Body of an 80 mm self-centring chuck with four jaws at 90 degrees. Datum: back face, on the chuck's axis.
- Spindle flange: 54.99 mm register, 3 high; three M6 screws on a 66 mm circle, 10 mm of thread.
- Scroll ring: 28 mm bore, 54.8 outside, from 28 to 37.3 mm. It turns on the body.
- Jaws: 11.96 mm wide, undersides at 35 mm, side grooves from 39.98 to 46.52 mm leaving a 7 mm neck.
- Pinion: radial, midway between two jaws, 20 mm up; 19.94 mm head, 6.44 mm pilot from radius 10.5 to 18.6.
- Its lock pin: M5 head, 4.1 mm shank, 26 long, from behind, 33.15 mm out along the pinion and 10.2 beside it.
- Back cover: three M2.5 screws at 11.5 mm radius, seated at 7.5 mm.
- Bar up to 15 mm enters the middle.
- Key torque 15 N m usual, 40 at most; drive 22 N m.
- Chips and mist. 2,000 a year.

The jaw guides cross in the middle and cut the centre boss almost free. It hangs on four pillars of about 27 mm² each, which the jaws' grip bends. That decides the material: nodular iron GJS-600, turned from bar and milled. An estimated 360 MPa at 40 N m is close to yield and needs a test.

From behind, a 55 mm cavity 37.4 mm deep serves as spindle register and scroll room. The boss inside is 27.97 mm across, which gives the scroll 0.03 mm of play, and has a 16 mm bore.

The front wall is 12.6 mm thick. Each guide is 12 mm wide, with ribs that close it to 7.2 mm between 40 and 46.5 mm and hold the jaws down.

The pinion's 20 mm hole runs through the rim and its pilot hole into the boss, so it is held at both ends. The M6 threads sit at least 37 degrees from it. One to four drilled dots mark the guides.

The part in FreeCAD (millimetres):

```python
"""Chuck body."""

import math

import FreeCAD as App
import Part
from FreeCAD import Vector

LEAD_IN = 0.5
PITCH = {2.5: 0.45, 4: 0.7, 5: 0.8, 6: 1, 8: 1.25, 10: 1.5}
CHUCK_D = 80
RECESS_D = 55
MOUNT_PCD = 66
MOUNT_ANGLES = (82, 202, 322)
MOUNT_THREAD = 10
CHUCK_L, CHUCK_BORE, CHUCK_EDGE = 50, 16, 1
CAVITY_Z, BOSS_D, BOSS_Z = 37.4, 28, 7.5
GUIDE_W, GUIDE_NECK, GUIDE_FLOOR, RIB_Z = 12, 7.2, 34, (40, 46.5)
PINION_ANGLE, PINION_Z, PINION_D, PILOT_D = 45, 20, 20, 6.5
PIN_AT = (33.15, -10.2)
PIN_L = 26
PIN_HEAD_L = 6
PIN_SUNK = 0.5
LID_PCR = 11.5
LID_ANGLES = (105, 225, 345)
LID_THREAD = 6.1
LID_SCREW_D = 2.5
SCROLL_PLAY = 0.03
BEVEL_TOE = 18.6
MARK_D = 1.2
MARK_PITCH = 2.2
GUIDE_MARK_R = 38

Z_AXIS = Vector(0, 0, 1)


def polar(r, angle):
    return r * math.cos(math.radians(angle)), r * math.sin(math.radians(angle))


def outline(points):
    """A face in the XZ plane from its (x, z) corners."""
    corners = [Vector(x, 0, z) for x, z in points]
    return Part.Face(Part.makePolygon([*corners, corners[0]]))


def tap_drill(d):
    return round(d - PITCH[d] + 0.01, 1)


def tap_depth(d, thread):
    """thread is the length that the screw engages."""
    return round(thread + 1.5 * PITCH[d] + 0.05, 1)


def drill_depth(d, thread):
    return round(tap_depth(d, thread) + 1.5 * PITCH[d] + 0.05, 1)


def drill_point(d):
    return d / 2 / math.tan(math.radians(70))


def drilled(d, depth):
    """A blind hole along +z."""
    profile = outline([(0, 0), (d / 2, 0), (d / 2, depth), (0, depth + drill_point(d))])
    return profile.revolve(Vector(0, 0, 0), Z_AXIS, 360)


def tapped(d, thread, depth=None):
    """A blind tapped hole along +z; depth is that of the drill, if the thread doesn't set it."""
    hole = Part.makeCylinder(d / 2, tap_depth(d, thread))
    return hole.fuse(drilled(tap_drill(d), depth or drill_depth(d, thread))).removeSplitter()


def rod(d, start, end):
    """A cylinder between two points."""
    way = end - start
    return Part.makeCylinder(d / 2, way.Length, start, way)


MOUNT_HOLES = [polar(MOUNT_PCD / 2, a) for a in MOUNT_ANGLES]
CHUCK_OUT = [(CHUCK_D / 2 - LEAD_IN, 0), (CHUCK_D / 2, LEAD_IN), (CHUCK_D / 2, CHUCK_L - CHUCK_EDGE), (CHUCK_D / 2 - CHUCK_EDGE, CHUCK_L)]
CHUCK_IN = [(RECESS_D / 2 + LEAD_IN, 0), (RECESS_D / 2, LEAD_IN), (RECESS_D / 2, CAVITY_Z), ((BOSS_D - SCROLL_PLAY) / 2, CAVITY_Z), ((BOSS_D - SCROLL_PLAY) / 2, BOSS_Z + LEAD_IN),
            ((BOSS_D - SCROLL_PLAY) / 2 - LEAD_IN, BOSS_Z), (CHUCK_BORE / 2, BOSS_Z), (CHUCK_BORE / 2, CHUCK_L)]
LID_SCREWS = [polar(LID_PCR, a) for a in LID_ANGLES]
PIN_XY = App.Rotation(Z_AXIS, PINION_ANGLE).multVec(Vector(*PIN_AT, 0))
PIN_HOLE_DEPTH = PIN_SUNK + PIN_L + 1
GUIDE_MARKS = [polar(GUIDE_MARK_R - dot * MARK_PITCH, 90 * k) for k in range(4) for dot in range(k + 1)]

half, neck = GUIDE_W / 2, GUIDE_NECK / 2
guide = [(half, GUIDE_FLOOR), (half, RIB_Z[0]), (neck, RIB_Z[0]), (neck, RIB_Z[1]), (half, RIB_Z[1]), (half, CHUCK_L)]

body = outline([*CHUCK_OUT, *CHUCK_IN[::-1]]).revolve(Vector(0, 0, 0), Z_AXIS, 360)

slot = outline([*guide, *[(-u, z) for u, z in guide[::-1]]])
slot = slot.translated(Vector(0, -CHUCK_D, 0)).extrude(Vector(0, 2 * CHUCK_D, 0))
for angle in (0, 90):
    body = body.cut(slot.rotated(Vector(0, 0, 0), Z_AXIS, angle))

for x, y in GUIDE_MARKS:
    body = body.cut(Part.makeCone(0, MARK_D / 2, MARK_D / 2, Vector(x, y, GUIDE_FLOOR - MARK_D / 2)))

toe = Vector(*polar(BEVEL_TOE, PINION_ANGLE), PINION_Z)
body = body.cut(rod(PINION_D, toe, Vector(*polar(CHUCK_D, PINION_ANGLE), PINION_Z)))
body = body.cut(rod(PILOT_D, Vector(0, 0, PINION_Z), toe))

mount_hole = tapped(6, MOUNT_THREAD)
for x, y in MOUNT_HOLES:
    body = body.cut(mount_hole.translated(Vector(x, y, 0)))

lid_hole = tapped(LID_SCREW_D, LID_THREAD)
for x, y in LID_SCREWS:
    body = body.cut(lid_hole.translated(Vector(x, y, BOSS_Z)))

body = body.cut(tapped(5, PIN_SUNK + PIN_HEAD_L, PIN_HOLE_DEPTH).translated(PIN_XY))

result = body.removeSplitter()
Part.show(result)
```
